- Front wall of a benchtop machine's base, seen by everyone who uses it.
- Datum: middle of its lower edge, front face at Y0, Y backward, Z up.
- Hangs from a plate whose underside is at Z112, with M4 threads at X±75 and ±225, Y10.
- Side walls of 1.5 mm sheet, outer faces at X±306.5, run back from it. No seam may show.
- A control panel 400 wide and 54.5 high stands upright with its face at Y13.5. Its middle 386 x 51.5, from Z0 up, must be open to the front for a switch and a plug. A lip on its top edge reaches forward to Y2 at Z53 to Z54.5.
- An M4 earth stud is needed at X-270, Y10, on bare metal.
- It carries only itself and knocks from the bench. Indoor use.
- Yearly need: 200.

This wall carries no machine load, so it is 1.5 mm DC01, laser-cut, bent and powder-coated. It is 613 mm wide and 112 mm high.

A 17.5 mm flange along the top screws up to the plate. Its holes are 5 mm for M4 screws, because they lie across a bend whose position varies.

At each outer corner the sheet turns back 14 mm. The side walls meet it there edge to edge, so the weld lies on a flat face and can be ground flush, and the corner itself stays a clean bend. Coating therefore follows welding.

The lower middle is cut away for the control panel. A 13 mm return on each side of the opening closes the recess and stops 0.5 mm short of the panel's face, so the two never bind. The front sheet ends at Z51.5, low enough to hide the panel's lip behind it. A 4 mm hole in the top flange takes the earth stud. The hole, and a 12 mm circle round it on both faces, are masked from the powder, because paint under the stud or its ring terminal would insulate the wall from earth.

CAD program (build123d, mm):

```python
"""Shell front."""

from build123d import *

def grid(xs, ys):
    return [(x, y) for x in xs for y in ys]


def row(count, pitch, middle=0):
    return [middle + pitch * (k - (count - 1) / 2) for k in range(count)]


COVER_HOLE = {3: 3.8, 4: 5}  # coarse clearance, for holes across a bend
SHELL_T, COVER_T = 1.5, 1  # every inside bend radius is one thickness
EDGE_BREAK = 0.25  # on the cut edges of the outer panels, brushed in the flat
WIDTH = 616
DECK_Z = 150
FOOT_HEIGHT = 25
PLATE_T = 12
PLATE_TOP = DECK_Z - COVER_T
PLATE_Z = PLATE_TOP - PLATE_T
SHELL_INSET, SHELL_RETURN, SHELL_FLANGE = 1.5, 14, 16
SHELL_X, SHELL_HEIGHT = WIDTH / 2 - SHELL_INSET, PLATE_Z - FOOT_HEIGHT
SHELL_SCREW_INSET = 10
FRONT_SCREW_X = row(4, 150)
RECESS_WIDTH, RECESS_HEIGHT, PANEL_Y = 386, 51.5, 15
SHELL_EARTH = (-270, SHELL_SCREW_INSET)


def top(z, points):
    return [Pos(x, y, z) for x, y in points]


HANGING = (Align.CENTER, Align.CENTER, Align.MAX)
CUT = Mode.SUBTRACT


def profile(plane, corners, amount, mode=Mode.ADD):
    """An outline through corners (x, y) or (x, y, radius), extruded along the plane's normal."""
    with BuildSketch(plane) as outline:
        Polygon(*[c[:2] for c in corners], align=None)
        for x, y, radius in (c for c in corners if len(c) == 3):
            fillet(outline.vertices().sort_by_distance((x, y, 0))[0], radius)
    extrude(outline.sketch, amount=amount, dir=plane.z_dir, mode=mode)


def symmetric(half):
    """A whole outline from its right half."""
    return half + [(-c[0], *c[1:]) for c in reversed(half)]


def drilled(places, d, depth):
    with Locations(*places):
        Cylinder(d / 2, depth, align=HANGING, mode=CUT)


def flange(start, end, inward, way, height, t):
    """A square bend and its leg. start to end is the outside corner line; the parent face lies inward of it, the leg runs along way."""
    run = Vector(end) - Vector(start)
    with BuildSketch(Plane(start, x_dir=inward, z_dir=Vector(inward).cross(Vector(way)))) as section:
        with Locations((2 * t, 2 * t)):
            Circle(2 * t)
            Circle(t, mode=CUT)
        Rectangle(2 * t, 2 * t, align=Align.MIN, mode=Mode.INTERSECT)
        with Locations((0, 2 * t)):
            Rectangle(t, height - 2 * t, align=Align.MIN)
    extrude(section.sketch, amount=run.length, dir=run.normalized())


def break_edges(panel, t, size):
    """Chamfers the cut edges that a panel has so far, on both faces, up to the bends' reliefs. Size 0 leaves it as the laser cuts it."""
    if not size:
        return
    meeting, wedges = {}, []
    for face in panel.faces():
        for edge in face.edges():
            meeting.setdefault(edge, []).append(face)
    for edge, faces in meeting.items():
        corner = edge @ 0
        a, b = (face.normal_at(corner) for face in faces)
        if abs(a.dot(b)) < 0.1 and edge.length > 3 * t:
            wedges.append(Solid.sweep(Face(Wire.make_polygon([corner, corner - a * size, corner - b * size])), Wire([edge])))
    add(wedges, mode=CUT)


DOWN = (0, 0, -1)
AFT = (0, 1, 0)
SHELL_BEND = 2 * SHELL_T
RELIEF = 1
edge_break = EDGE_BREAK

t, half, edge = SHELL_T, RECESS_WIDTH / 2, SHELL_X - SHELL_BEND
root, slit = half + SHELL_BEND, RECESS_HEIGHT - t
with BuildPart() as shell:
    profile(Plane.XZ.offset(-t), symmetric([(root + RELIEF, RECESS_HEIGHT), (root + RELIEF, slit), (root, slit), (root, 0), (edge, 0), (edge, SHELL_HEIGHT - SHELL_BEND)]), t)
    flange((RELIEF - edge, 0, SHELL_HEIGHT), (edge - RELIEF, 0, SHELL_HEIGHT), DOWN, AFT, SHELL_FLANGE + t, t)
    for side in (-1, 1):
        flange((side * SHELL_X, 0, 0), (side * SHELL_X, 0, SHELL_HEIGHT - SHELL_BEND), (-side, 0, 0), AFT, SHELL_RETURN, t)
        flange((side * half, 0, 0), (side * half, 0, slit), (side, 0, 0), AFT, PANEL_Y - SHELL_INSET - 0.5, t)
    break_edges(shell, t, edge_break)
    drilled(top(SHELL_HEIGHT, grid(FRONT_SCREW_X, [SHELL_SCREW_INSET])), COVER_HOLE[4], t)
    drilled(top(SHELL_HEIGHT, [SHELL_EARTH]), 4, t)

result = shell.part
```
